We need a seal for the upright joint at each front corner of the mower's hood. The hood's side, 1.5 mm sheet, ends edge-on behind a fixed bulkhead. Between that edge and the bulkhead's flat rear face the gap is 1.5 mm at the hood's outer face and about 1.85 mm at its inner face.

The seal is fixed to the bulkhead, and the hood presses on it each time it is closed. Measured along the joint, 164 mm are free between the floor's seal below and the ledge's lip above. The hood may sit a few millimetres further in.

It must keep out splashing rain, and it sees sun and grass dust. Two per machine, 800 a year, the same piece left and right.

A soft strip suits a gap that varies by a third of a millimetre across the sheet's edge. I use closed-cell foam 2.5 mm thick. The hood squeezes it to about 1.7 mm, by roughly a third, so it still presses where the gap is widest.

The sheet's edge needs only 1.5 mm of width. I make the strip 7 mm wide, so that the edge still lands on foam when the hood sits further in, and so that there is enough area for glue.

At 160 mm long it would leave about 2 mm of the free 164 mm open at each end, and splashing rain can get in there. I make it 172 mm long, 4 mm too long at each end, so that the soft ends press on the floor's seal below and the ledge's lip above. It is glued from the middle outwards, and its ends are pushed in last.

With 2 mm at each end, 168 mm in all, the lower end would not close. The joint leans by 25 degrees, so the outer corner of a square end 7 mm wide reaches 1.6 mm less far, and the hood's edge lands just there. The closed hood also pushes the floor's seal down by 1.5 mm, which is 1.7 mm along the joint. That corner would be 1.3 mm short; with 4 mm it still presses by 0.7 mm.

It is a plain rectangle, laser cut from sheet, so one piece fits both sides.

The model, in CadQuery:

```python
"""Wing seal."""

import cadquery as cq

WING_FOAM = 2.5
WING_END = 6  # added at each end: 2 to reach the floor's seal or the ledge's lip, and 4 to press on it
WING_EDGE = 160  # behind the bulkhead's wing, where the hood's side meets it

t = WING_FOAM

result = cq.Workplane("XY").box(7, WING_EDGE + 2 * WING_END, t, centered=(True, True, False))
```
